Under the tank of a disinfection robot, a drain hose turns from vertical to horizontal and ends in a self-closing valve. Design the part that holds this valve and catches any leak from the joints, so that none reaches the electronics beneath. Measure outward from the vertical drain axis and down from the steel deck's underside. The valve's axis is horizontal, 41 mm down. Its hexagon, 27 mm across flats and 16 mm long, starts 79 mm out; behind it is an M20 shank, 13 mm long, with a nut. Two M4 screws come down through the deck 50 mm out, 25 mm to each side. The chassis below ends 82 mm out, and the cover's inside is at 98 mm. The hose's clips reach 17 mm from its axis; the upper one, 13 mm down, is tightened from the side. Someone screwing on a hose applies about 5 N m. Yearly need: 300.

A trough with a hexagonal pocket, a spout and screw ears would need a mould with side cores, which 300 a year hardly repay. I print it in PA12 and seal it with paint.

It is 40 mm wide with 2 mm walls and encloses the whole run of hose. The floor falls 6 mm toward a lip 93 mm out, so a leak drops 11 mm beyond the chassis and still inside the cover. A slot 12 mm wide lets it out under the valve.

The end wall takes the valve's hexagon in a pocket 8 mm deep, with 0.2 mm of play on each flat, so the hose's torque goes into the wall and not into the nut. At the two ears, 50 mm apart, 5 N m becomes 100 N each. That bends the ears' roots, 6.6 × 10 mm, with about 5 MPa. The ears hold melted-in M4 inserts. A 12 mm hole in one side lets a driver reach the upper clip.

The model, in CadQuery:

```python
"""Drain trough. Hangs under the tank deck round every joint of the drain, and spills a leak beyond the chassis' edge.
Its end wall holds the valve by the hexagon, and takes the pull and torque of a hose.
The drain's vertical axis is x = y = 0, and y runs outward; z counts up from the floor, with the deck's underside at z = 191."""

import math

import cadquery as cq

BASE_WALL = 3
BELT_TOP = 198
PLAY = 0.2
TANK_DECK_T = 4
TANK_DECK_TOP = BELT_TOP - BASE_WALL
TANK_DECK_Z = TANK_DECK_TOP - TANK_DECK_T
TRAY_WALL = 2
TANK_Z = TANK_DECK_TOP + TRAY_WALL
CLIP_W = 9
DRAIN_Z = 150
DRAIN_BORE = 13
DRAIN_SEAT = 79
DRAIN_HEX = 27
DRAIN_THREAD = 20
TROUGH_W, TROUGH_WALL, TROUGH_END, TROUGH_LIP, TROUGH_Z, TROUGH_FALL, TROUGH_EARS, BULKHEAD_T, DRIP_L = 40, 2, 87, 93, 128, 6, (25, 50), 3, 10


def both(x, y):
    return [(-x, y), (x, y)]


def block(w, y0, y1, z0, z1):
    """A box centred on x = 0."""
    return cq.Workplane("XY", origin=(0, y0, z0)).box(w, y1 - y0, z1 - z0, centered=(True, False, False))


r = TROUGH_W / 2


def basin(inset, end):
    """The trough's outline, moved in by the inset, over the sloping floor."""
    floor = [(-r, TROUGH_Z + TROUGH_FALL + inset), (TROUGH_LIP, TROUGH_Z + inset)]
    side = (
        cq.Workplane("YZ")
        .polyline(floor + [(TROUGH_LIP, TANK_DECK_Z), (-r, TANK_DECK_Z)])
        .close()
        .extrude(r, both=True)
    )
    return (
        block(2 * (r - inset), inset - r, end, TROUGH_Z, TANK_DECK_Z)
        .edges("|Z and <Y")
        .fillet(19 - inset)
        .intersect(side)
    )


trough = basin(0, TROUGH_LIP).cut(basin(TROUGH_WALL, DRAIN_SEAT - BULKHEAD_T))
trough = trough.cut(block(TROUGH_W, TROUGH_END, TROUGH_LIP + 1, TROUGH_Z + 5, TANK_DECK_Z))
trough = trough.cut(block(12, DRAIN_SEAT - BULKHEAD_T, TROUGH_LIP + 1, TROUGH_Z + TROUGH_WALL, TROUGH_Z + 6))  # spout

bulkhead = cq.Workplane("XZ", origin=(0, DRAIN_SEAT, DRAIN_Z))
hex_corners = (DRAIN_HEX + 2 * PLAY) / math.cos(math.pi / 6)
trough = trough.cut(bulkhead.polygon(6, hex_corners).extrude(DRAIN_SEAT - TROUGH_END))
trough = trough.cut(bulkhead.circle((DRAIN_THREAD + 0.5) / 2).extrude(BULKHEAD_T))

# for the upper clip's driver, on the side away from the electronics
trough = trough.cut(
    cq.Workplane("YZ", origin=(0, DRAIN_BORE, TANK_Z - DRIP_L - CLIP_W)).circle(12 / 2).extrude(-r)
)

ears = cq.Workplane("XY", origin=(0, 0, TANK_DECK_Z - 10)).pushPoints(both(*TROUGH_EARS))
trough = trough.union(ears.circle(12 / 2).extrude(10)).cut(ears.circle(5 / 2).extrude(10))

result = trough
```
